A work light shines through an opening in the curved turret cover of a demolition robot. A grille over the left-hand opening must stop rubble and let the light out.

Datum: slew axis and turret floor; angles from straight ahead to the left, heights above the floor.
- The cover's outside tapers from a 297 mm radius at height 83 to 259 mm, centred 49 mm behind the axis, at height 368.
- Lamp: 76 × 58 mm, centred at 36°, height 178.
- The cover's opening is two overlapping 80 mm holes, at 32.5°, height 175, and 38.5°, height 180.
- M5 screws at 22.4°/139, 51°/150, 62°/220 and 24.5°/206; heads 9.5 mm across.
- Thrown stones, water and vibration.
- 150 a year.

The grille has to follow a tapering, curved skin, and only 150 are needed. A mould with that curved face would not pay, and bent steel bars would need a welded frame. Sintered PA12 takes the shape directly and gives a little when a stone hits it.

A bezel 4 mm thick lies on the skin with 0.05 mm of clearance and frames the opening. Its window is about 111 mm wide and 82 mm high, larger than the lamp.

Three slats cross it at 22 mm pitch. Each is 4 mm wide, so the 18 mm gaps pass most of the light and stop larger stones. The slats are 7 mm deep and stand 3 mm proud of the bezel, so they meet rubble first.

Each screw has a 10.5 mm recess with a seat 2.5 mm above the skin. The head clamps square there, although the surface round it is curved.

The model, in build123d:

```python
"""Lamp grille left. The origin is on the slew axis, 422 mm below the turret floor; x is straight ahead, y to the left, z up."""

import math
from functools import cache
from build123d import *

CLEAR = {3: 3.4, 4: 4.5, 5: 5.5, 6: 6.6, 8: 9, 10: 11, 12: 13.5}
SHELL_EDGE = 12
DRUM_R = 297
DRUM_KNUCKLE = 505
DRUM_SKIRT = ((254, 406), (283, 440), (DRUM_R, 490))
DRUM_TOP = (790, 259, -49)  # height, radius and offset of the upper section
DRUM_ROOF, DRUM_CROWN, DRUM_FLAT = ((310, 648), (0, 738), (-318, 772)), 0.11, ((282, 440), (267, 790))
BEZEL_ANGLE, BEZEL_T, BEZEL_SEAT = 40, 4, 2.5  # bezel, window and slats are given as seen from this angle: across and up
BEZEL = ((-108, 549), (70, 561), (117, 656), (-88, 640))
BEZEL_WINDOW = ((-68, 559), (30, 566), (35, 606), (17, 641), (-50, 635), (-76, 585))
BEZEL_SCREWS = ((22.4, 561), (51, 572), (62, 642), (24.5, 628))  # angle and height
LAMP_Z, SLAT_PITCH, SLAT_W, SLAT_OUT, SLAT_TILT = 600, 22, 4, 7, 4


def outline(*circles):
    """A face whose edge runs round circles (x, y, r) on their common tangents: left round r > 0, right round r < 0."""
    runs = []
    for (x0, y0, r0), (x1, y1, r1) in zip(circles, circles[1:] + circles[:1]):
        turn = math.atan2(y1 - y0, x1 - x0) - math.asin((r1 - r0) / math.hypot(x1 - x0, y1 - y0))
        out = Vector(math.sin(turn), -math.cos(turn))
        runs.append((Vector(x0, y0) + out * r0, Vector(x1, y1) + out * r1))
    edges = []
    for (a, b), (c, _) in zip(runs, runs[1:] + runs[:1]):
        edges.append(Edge.make_line(a, b))
        if (c - b).length > 1e-6:
            edges.append(Edge.make_tangent_arc(b, b - a, c))
    face = Face(Wire(edges))
    return face if face.normal_at().Z > 0 else -face


def corner(before, at, after, r):
    """The circle that rounds a corner with radius r."""
    u, v = (Vector(*at[:2]) - Vector(*before[:2])).normalized(), (Vector(*after[:2]) - Vector(*at[:2])).normalized()
    centre = Vector(*at[:2]) + (v - u).normalized() * (r / math.cos(math.radians(u.get_angle(v)) / 2))
    return centre.X, centre.Y, math.copysign(r, u.cross(v).Z)


def rounded(*points, r=0):
    """A polygon through (x, y) or (x, y, radius)."""
    return outline(*(corner(points[k - 1], p, points[(k + 1) % len(points)], p[2] if len(p) > 2 else r) for k, p in enumerate(points)))


UP = (Align.CENTER, Align.CENTER, Align.MIN)


def seat(form, origin, way):
    """Where a ray from inside leaves a form: a place on its face, with z outward."""
    point, normal = max(form.find_intersection_points(Axis(origin, way)), key=lambda hit: (hit[0] - Vector(origin)).dot(Vector(way)))
    return Plane(point, x_dir=Vector(0, 0, 1).cross(normal), z_dir=normal)


@cache
def drum(inset):
    """The left half of the turret's outside, made smaller by inset, or larger where inset is negative."""
    top_z, top_r, top_x = DRUM_TOP
    (y0, z0), (y1, z1) = DRUM_FLAT
    with BuildPart() as form:
        for z, r, x in ((DRUM_KNUCKLE, DRUM_R, 0), (top_z, top_r, top_x)):
            with BuildSketch(Plane.XY.offset(z)):
                with Locations((x, 0)):
                    Circle(r - inset)
        loft(ruled=True)
        with BuildSketch(Plane.XZ.offset(20)):
            with BuildLine():
                roof = ThreePointArc(*((x, z - inset) for x, z in DRUM_ROOF))
                Polyline(roof @ 1, ((roof @ 1).X, 300), ((roof @ 0).X, 300), roof @ 0)
            make_face()
        extrude(amount=340, dir=(0, 1, -DRUM_CROWN), mode=Mode.INTERSECT)
        fillet([e for e in form.edges() if e.bounding_box().min.Z > 620 and e.bounding_box().size.Y > 100], SHELL_EDGE - inset)
        with BuildSketch(Plane.XZ):
            with BuildLine():
                (r0, low), (r1, mid), (r2, high) = DRUM_SKIRT
                bulge = ThreePointArc((r0 - 1.7 * inset, low), (r1 - 1.2 * inset, mid), (r2 - inset, high))
                Polyline(bulge @ 1, (DRUM_R - inset, DRUM_KNUCKLE), (0, DRUM_KNUCKLE), (0, low), bulge @ 0)
            make_face()
        revolve(axis=Axis.Z)
        extrude(Plane.YZ * rounded((20, 300), (y0 - inset, 300), (y0 - inset, z0), (y1 - inset, z1), (20, z1)), 400, both=True, mode=Mode.INTERSECT)
    return form.part


def drum_seat(angle, z):
    return seat(drum(0), (0, 0, z), (math.cos(math.radians(angle)), math.sin(math.radians(angle)), 0))


@cache
def make_lamp_grille_left():
    """A bezel with three slats in front of the work light."""
    view = Plane(Rot(0, 0, BEZEL_ANGLE) * Plane.YZ.location)
    with BuildPart(mode=Mode.PRIVATE) as slats:
        with BuildSketch(view):
            with Locations(Pos(0, LAMP_Z) * Rot(0, 0, SLAT_TILT)), GridLocations(0, SLAT_PITCH, 1, 3):
                Rectangle(260, SLAT_W)
        extrude(amount=320)
        add(drum(-SLAT_OUT), mode=Mode.INTERSECT)
    with BuildPart() as grille:
        add(drum(-BEZEL_T))
        extrude(view * rounded(*BEZEL_WINDOW, r=8), 320, dir=view.z_dir, mode=Mode.SUBTRACT)
        add(slats.part)
        extrude(view * rounded(*BEZEL, r=5), 320, dir=view.z_dir, mode=Mode.INTERSECT)
        add(drum(-0.05), mode=Mode.SUBTRACT)
        with Locations(*(drum_seat(*at).offset(BEZEL_SEAT) for at in BEZEL_SCREWS)):
            Cylinder(CLEAR[5] / 2, 4 * BEZEL_T, mode=Mode.SUBTRACT)
            Cylinder(5.25, BEZEL_T, align=UP, mode=Mode.SUBTRACT)
    return grille.part


result = make_lamp_grille_left()
```
